- Job: pass the belt drive of a robot's wrist-bend axis into its hollow reducer, slowing the motor by 1.1 to 1.
- Datum: end face of the reducer's input, outward positive.
- Input: 34 mm outside diameter, six M3 threads 4.5 mm deep on 27.5 mm, 21 mm bore.
- A sleeve of 20 mm diameter, which turns with the wrist, comes through the bore and ends at 7.5 mm.
- Belt: 3 mm round-tooth, 6 mm wide, middle at 5 mm. The motor's pulley has 40 teeth and a flange on each side.
- Another axis's pulley turns independently in front. Its 64 mm flange begins at 10 mm, and its 11 mm nose reaches back to 7.7 mm.
- Up to 2.1 N m and 4,800 rpm, reversing constantly, so low inertia counts.
- Closed, dry belt room.
- Needed: 400 a year.

The ratio gives 40 × 1.1 = 44 teeth, with an outside diameter of 41.3 mm. The belt pulls with about 2.1/0.021 = 100 N, which is little, so I choose aluminium 6061-T6 for low inertia. The blank is turned, the grooves and holes are milled, and tumbling rounds the tooth edges that would wear the belt.

A recess 2 mm deep fits over the input's 34 mm end and centres the pulley. The 4.5 mm web has a 21 mm bore, 0.5 mm clear of the sleeve all round. M3 × 8 screws go 3.5 mm into the input.

There is only 10 mm to the neighbouring pulley. The outer side is therefore hollowed to 34 mm, which sinks the screw heads 1.5 mm below the face and clears the nose. The pulley ends at 9 mm, leaving 1 mm.

The toothed face is 8 mm wide for the 6 mm belt. A 46 mm flange on the reducer's side keeps the belt from running off inward. Outward, the flanges of the motor's pulley hold it.

CAD program (build123d, mm):

```python
"""J5 pulley."""

import math
from collections import namedtuple
from build123d import *

DRILL_POINT = 140
Holes = namedtuple("Holes", "spots way d depth tap head sink pitch reamed point", defaults=(0, 0, 0, 0, 0, 0, False, DRILL_POINT))
LEAD_IN = 0.5
PITCH = {3: 0.5, 4: 0.7, 5: 0.8, 6: 1.0, 8: 1.25, 10: 1.5, 12: 1.75, 16: 2.0}
CLEARANCE = {3: 3.4, 4: 4.5, 5: 5.5, 6: 6.6, 8: 9, 10: 11, 16: 18}
Z = Vector(0, 0, 1)
UP = (Align.CENTER, Align.CENTER, Align.MIN)


def polar(radius, angle):
    return radius * math.cos(math.radians(angle)), radius * math.sin(math.radians(angle))


def ring(plane, z, pcd, count, start=0, keep=None):
    """Evenly spaced places on a bolt circle; keep names those that are used."""
    return [plane.from_local_coords((*polar(pcd / 2, start + 360 * k / count), z)) for k in keep or range(count)]


Wave = namedtuple("Wave", "od flange pcd screw body depth out_z bore shaft out_d out_pcd out_screws out_screw in_z in_d in_pcd in_screw dowel")
WAVE_20 = Wave(95, 5, 84, 3, 74, 23.5, 12, 21, 26, 62, 46, 8, 4, -29.5, 34, 27.5, 3, 22.5)
BELT_PITCH = 3
BELT_LAND = 0.38
GROOVE_CUTS = ((2, 0.28), (3, -1))  # the groove and its flared mouth: diameter, and how far its centre is sunk in the rim
Belt = namedtuple("Belt", "teeth driven motor width")
J5_BELT = Belt(260, 44, 40, 6)


def pitch_radius(teeth):
    return teeth * BELT_PITCH / (2 * math.pi)


J5_PULLEY_FACE = 7
HUB_RECESS, HUB_WEB = 2, 4.5  # of the J5 pulley


def half(points, plane=Plane.XY):
    """The half section (radius, height) of a round piece about the plane's z axis."""
    return Face(Wire.make_polygon([plane.from_local_coords((r, 0, z)) for r, z in points]))


def turn(points, plane=Plane.XY, mode=Mode.ADD):
    revolve(half(points, plane), Axis(plane.origin, plane.z_dir), mode=mode)


def looking(at, way):
    return Plane(Vector(at), z_dir=way)


def drilled(holes):
    """The drill for a row of holes, and how deep its full diameter goes."""
    if holes.tap:
        pitch = holes.pitch or PITCH[holes.tap]
        return round(holes.tap - pitch + 0.01, 1), holes.depth + 2.5 * pitch
    return (holes.d - 0.2, holes.depth + 0.6) if holes.reamed else (holes.d, holes.depth + 0.5)


def drill_holes(*rows, clear=4):
    drills = []
    for holes in rows:
        d, deep = drilled(holes)
        size = (holes.tap or holes.d) / 2
        mouth = [(holes.head / 2, clear), (holes.head / 2, -holes.sink), (size, -holes.sink)] if holes.head else [(size, 0)]
        shank = [(size, -holes.depth), (d / 2, -holes.depth)] if holes.tap or holes.reamed else []
        points = [(0, mouth[0][1]), *mouth, *shank, (d / 2, -deep), (0, -deep - d / 2 / math.tan(math.radians(holes.point / 2)))]
        tool = Solid.revolve(half(points), 360, Axis.Z)
        drills += [tool.moved(looking(spot, holes.way).location) for spot in holes.spots]
    add(drills, mode=Mode.SUBTRACT)


def broken(points, size=LEAD_IN, at=None):
    """A half section, counter-clockwise, with its outside corners chamfered: all of them, or those listed."""
    out = []
    for k, corner in enumerate(points):
        a, b, c = (Vector(*p) for p in (points[k - 1], corner, points[(k + 1) % len(points)]))
        if corner[0] and (b - a).cross(c - b).Z > 0 and (at is None or k in at):
            out += [(round(p.X, 4), round(p.Y, 4)) for p in (b + (a - b).normalized() * size, b + (c - b).normalized() * size)]
        else:
            out.append(corner)
    return out


def pulley_radius(teeth):
    return round(pitch_radius(teeth) - BELT_LAND, 2)


def cut_grooves(teeth, low, high, start=0):
    """HTD 3M grooves; the first lies start degrees from +x."""
    with Locations((0, 0, low)):
        for d, sunk in GROOVE_CUTS:
            with PolarLocations(pulley_radius(teeth) - sunk, teeth, start):
                Cylinder(d / 2, high - low, align=UP, mode=Mode.SUBTRACT)


def stepped(inside, outside):
    """A half section from its bores and its outside diameters, each a list of (diameter, from, to) that rises along z."""
    points = [(d / 2, z) for d, *ends in outside for z in ends] + [(d / 2, z) for d, *ends in inside[::-1] for z in ends[::-1]]
    return list(dict.fromkeys(points))


J5_PULLEY_TEETH, J5_PULLEY_FLANGE = (1, 2 + J5_PULLEY_FACE), 46
J5_PULLEY = broken(stepped([(WAVE_20.in_d, -HUB_RECESS, 0), (WAVE_20.bore, 0, HUB_WEB), (WAVE_20.in_d, HUB_WEB, J5_PULLEY_TEETH[1])],
                           [(J5_PULLEY_FLANGE, -HUB_RECESS, J5_PULLEY_TEETH[0]), (2 * pulley_radius(J5_BELT.driven), *J5_PULLEY_TEETH)]), 0.3)
HUB_HOLES = Holes(ring(Plane.XY, HUB_WEB, WAVE_20.in_pcd, 6), Z, CLEARANCE[3], HUB_WEB)

with BuildPart() as pulley:
    turn(J5_PULLEY)
    cut_grooves(J5_BELT.driven, *J5_PULLEY_TEETH)
    drill_holes(HUB_HOLES)

result = pulley.part
```
